- Closes an unused motor opening in the side of an end block, to keep fingers and paper out.
- Block face: 85 mm along the travel. From the opening's centre it reaches 42 mm up and 43 mm down.
- Opening: 73 mm across, 74 mm at its chamfered mouth.
- Four M6 threads, 11.5 mm deep, on a 69.6 mm square round the same centre. The pan-head screws are M6 x 12 with 12 mm heads.
- No load beyond a hand leaning on it.
- It is in plain sight on the finished machine.
- Yearly need: 600.

Nothing loads this plate, so it should cost little: one laser-cut blank, with no bend and no machining.

An 82 mm square stays inside the block's face on every side, by 1 mm at the top where it is closest, so small errors in placing do not show as an overhang. It laps the opening's 74 mm mouth by 4 mm at the narrowest point, and the 12 mm screw heads still lie wholly on it.

At 2 mm thick it leaves 10 mm of each M6 x 12 screw in the block, within the 11.5 mm of thread. The holes are 6.6 mm and the corners have a 6 mm radius. The material is 5052-H32 sheet, tumbled to take off the laser's burr and then anodised black because it is seen.

The part in CadQuery (millimetres):

```python
"""Blanking plate."""

import cadquery as cq

CLEAR = {3: 3.4, 4: 4.5, 5: 5.5, 6: 6.6}
MOTOR_HOLES = 69.6
BLANK_W, BLANK_T, BLANK_R = 82, 2, 6


def square(a, b=None):
    """The four corners of a hole pattern."""
    return [(i * a / 2, j * (b or a) / 2) for i, j in ((1, 1), (-1, 1), (-1, -1), (1, -1))]


result = (
    cq.Workplane("XY")
    .rect(BLANK_W, BLANK_W)
    .extrude(BLANK_T)
    .edges("|Z")
    .fillet(BLANK_R)
    .faces(">Z")
    .workplane(origin=(0, 0, BLANK_T))
    .pushPoints(square(MOTOR_HOLES))
    .hole(CLEAR[6])
)
```
